Electronics of an underwater vehicle ride on a deck held at its aft end only, by M4 screws 5 and 14 mm from that end and 30 mm off centre. The hull's 138 mm bore slides over it; the deck's underside lies 30 mm below the axis. From the aft end, all fixed with M3: on top, a board with holes 86 x 90 mm apart, centred at 80 mm; at 162 mm, two speed controllers 41 mm off centre (holes 52 mm apart) and a network switch between them (48 mm). Underneath, on the centreline, a sonar unit at 97 mm (122 mm) and a modem unit at 221 mm (102 mm). Leads need 14 mm holes at 208 mm, 40 mm off centre, and one of 8 mm at 25 mm. The load is 0.8 kg, and heat must leave through the fixed end. Twenty a year.

A deck held at one end needs stiffness and must conduct heat, so I use aluminium sheet. 5052 takes a tight bend, and laser cutting makes all the clearance holes with the outline.

The sheet is 3.04 mm thick, which gives an M3 thread six turns, so units screw straight in from above or below without nuts.

The tray is 276 mm long, enough for the modem unit's far hole at 272 mm. At 30 mm below the axis a 138 mm bore is 124 mm wide; a 120 mm tray passes with 2 mm each side.

Both long edges are bent up to 16 mm overall, with 3.2 mm inside radius. That raises the section's stiffness from 281 to about 5,500 mm⁴. Under 8 N spread along it, the free end sags 8 x 276³ / (8 x 70,000 x 5,500) = 0.05 mm; flat sheet would sag 1 mm. The M3 threads are drilled and tapped in a jig.

The part in CadQuery (millimetres):

```python
"""Payload tray."""

import cadquery as cq

TRAY_SHEET = 3.04
TRAY_WIDTH = 120
TRAY_RIM = 16
TRAY_BEND = 3.2
TRAY_Z = -30
TRAY_SCREW_Y = 30
BRACKET_ROWS = (5, 14)
DECK_Z = TRAY_Z + TRAY_SHEET
PAYLOAD_TRAY_LENGTH = 276
BOARD_EDGE = 5
BOW_BOARD = (96, 100)
BOW_BOARD_X = 80
SPEED_CONTROLLER, BOW_CONTROLLERS = (60, 24, 12), [(162, y) for y in (41, -41)]
NETWORK_SWITCH, NETWORK_SWITCH_AT = (56, 44, 14), (162, 0)
SONAR_UNIT, SONAR_UNIT_AT = (130, 56, 24), (97, 0)
MODEM_UNIT, MODEM_UNIT_AT = (110, 44, 22), (221, 0)
UNIT_EAR = 4
GROMMET_X = 25
GROMMET_D = 8
DECK_WAYS = [(208, y) for y in (-40, 40)]
DECK_WAY_D = 14


def ear_spots(size, at):
    return [(at[0] + way * (size[0] / 2 - UNIT_EAR), at[1]) for way in (-1, 1)]


def board_spots(size, x=0):
    return [(x + i * (size[0] / 2 - BOARD_EDGE), j * (size[1] / 2 - BOARD_EDGE)) for i in (-1, 1) for j in (-1, 1)]


def foot_spots(*stations):
    return [(x, side * TRAY_SCREW_Y) for x in stations for side in (-1, 1)]


PAYLOAD_UNITS = [(SPEED_CONTROLLER, at) for at in BOW_CONTROLLERS] + [(NETWORK_SWITCH, NETWORK_SWITCH_AT)]
HUNG_UNITS = [(SONAR_UNIT, SONAR_UNIT_AT), (MODEM_UNIT, MODEM_UNIT_AT)]
PAYLOAD_EARS, HUNG_EARS = [[spot for unit in units for spot in ear_spots(*unit)] for units in (PAYLOAD_UNITS, HUNG_UNITS)]
BOW_BOARD_SPOTS = board_spots(BOW_BOARD, BOW_BOARD_X)
BRACKET_SPOTS = foot_spots(*BRACKET_ROWS)
TRAY_CUTS = [(*spot, 4.5) for spot in BRACKET_SPOTS] + [(GROMMET_X, 0, GROMMET_D)]
PAYLOAD_TRAY_CUTS = TRAY_CUTS + [(*spot, DECK_WAY_D) for spot in DECK_WAYS]
PAYLOAD_TRAY_HOLES = PAYLOAD_EARS + HUNG_EARS + BOW_BOARD_SPOTS
length = PAYLOAD_TRAY_LENGTH
cuts = PAYLOAD_TRAY_CUTS
holes = PAYLOAD_TRAY_HOLES

inside = (
    cq.Workplane("XY", origin=(0, 0, DECK_Z))
    .box(length, TRAY_WIDTH - 2 * TRAY_SHEET, TRAY_RIM, centered=(False, True, False))
    .edges("|X and <Z")
    .fillet(TRAY_BEND)
)
channel = (
    cq.Workplane("XY", origin=(0, 0, TRAY_Z))
    .box(length, TRAY_WIDTH, TRAY_RIM, centered=(False, True, False))
    .edges("|X and <Z")
    .fillet(TRAY_BEND + TRAY_SHEET)
    .cut(inside)
)

deck = cq.Workplane("XY", origin=(0, 0, DECK_Z))
for x, y, d in cuts:
    channel = channel.copyWorkplane(deck).pushPoints([(x, y)]).hole(d)

# M3 threads
channel = channel.copyWorkplane(deck).pushPoints(holes).hole(3)

result = channel
```
